At the stern of a survey boat, an aluminium tube, 100 mm in diameter, carries a satellite terminal. It leans aft by 11.3 degrees and must be tied to an upright aluminium base plate, 200 mm wide and 210 mm tall, that is bolted to the transom. The tube's axis is 57 mm from the plate's face at the tube's foot, 10 mm above the plate's lower edge, and moves away as it rises. Two of these parts, one on each side of the tube, make the tie, so 20 are needed a year. Shaking by waves puts up to 500 N on the terminal, in any direction, about 960 mm above the middle of the base plate. Salt spray and sun.

The gap between leaning tube and upright plate is a wedge, so each cheek is a flat trapezium, cut from 6 mm sheet of 5052-H32. That alloy stands sea air and welds to both neighbours.

A cheek lies against the tube's flank, where the tube is widest, and runs 4 past the axis, so that its sloping edge can be welded along the tube. It is 183 tall, 62 long at the bottom and 99 at the top, and ends 12 or more inside the plate's edges to leave room for welds.

Fore and aft, 500 N x 0.96 m is 480 N m, shared by two cheeks: 240,000 / (6 x 183² / 6 = 33,500 mm³) = 7 MPa. Sideways the cheeks work as a pair 106 apart, with 4.5 kN up in one and down in the other. Over about 80 of reach that bends each with 11 MPa. Both are far below what welded 5052 bears.

The model, in CadQuery:

```python
"""Post cheek, drawn lying flat in the boat's own measures: x runs aft from the bow, y is height, z the sheet's thickness. The base plate's face is at x = 7708, its lower edge at y = 2190."""

import math
import cadquery as cq

LENGTH = 7700
POST_FOOT = (7765, 2200)
POST_RAKE = 11.3
POST_BASE = (200, 210, 8)
POST_BASE_Z = 2295
POST_CHEEK = 6

post_x = lambda z: POST_FOOT[0] + (z - POST_FOOT[1]) * math.tan(math.radians(POST_RAKE))

low, high = POST_FOOT[1] + 5, POST_BASE_Z + POST_BASE[1] / 2 - 12
cheek = (
    cq.Workplane("XY")
    .polyline([
        (LENGTH + POST_BASE[2], low),
        (post_x(low) + 4, low),
        (post_x(high) + 4, high),
        (LENGTH + POST_BASE[2], high),
    ])
    .close()
    .extrude(POST_CHEEK)
    .edges("|Z")
    .fillet(2)
)

result = cheek
```
